A long coil spring pushes the output shaft of a tightening spindle forward. It needs a rear seat, and something to keep it straight.

- Spring: 13 mm outside, 1.6 mm wire, 137.5 mm long when the shaft is out and 87.5 mm when it is in. Force 26 to 83 N.
- The shaft is hollow: 14 mm bore, 87.5 mm deep, open to the rear. Its rear end is 50 mm ahead of the spring's seat when out, and must land on the seat when in, before the spring closes.
- The seat stands in a 23 mm bore, against a circlip that reaches in from the bore's wall, 2.5 mm behind the spring's end.
- All of it turns together at 384 rpm, greased.
- 1,000 a year.

With the shaft out, 50 mm of spring lies outside the shaft's bore, and a spring twelve times as long as its mean diameter would buckle there. A stem inside the coils prevents it.

The coils are 9.8 mm inside, so the stem is 9 mm. It is 75 mm long: it overlaps the shaft's bore by 25 mm when the shaft is out, and stops 12.5 mm short of its floor when in. A 1.5 mm chamfer leads the spring on.

The head is 22.8 mm across and 2.5 mm thick. It passes the 23 mm bore, rests on the circlip, and gives the hollow shaft's end a broad ring to land on.

Stem and head are one piece, turned from 7075 bar, whose strength suits the repeated landings. As the stem is over eight diameters long, it is turned in three lengths, so that each cut stays close to the full bar.

The model, in OpenSCAD:

```openscad
// Spring guide, along z: the head's rear face is on z = 0, and the spring's end rests at z = 2.5.
//
// A station is a distance along the axis from the rear face of the spindle.

$fn = 96;

EDGE = 0.3;  // broken outer edges
GUIDE_D = 9;
GUIDE_L = 75;
GUIDE_HEAD_T = 2.5;
GUIDE_HEAD_D = 22.8;
GUIDE_TIP = 1.5;  // chamfer at the front end

// Half section, rear to front, as [radius, z].
module half_section() {
    head_r = GUIDE_HEAD_D / 2;
    guide_r = GUIDE_D / 2;
    length = GUIDE_HEAD_T + GUIDE_L;

    polygon([
        [0, 0],
        [head_r - EDGE, 0],
        [head_r, EDGE],
        [head_r, GUIDE_HEAD_T - EDGE],
        [head_r - EDGE, GUIDE_HEAD_T],
        [guide_r, GUIDE_HEAD_T],
        [guide_r, length - GUIDE_TIP],
        [guide_r - GUIDE_TIP, length],
        [0, length]
    ]);
}

rotate_extrude() half_section();
```
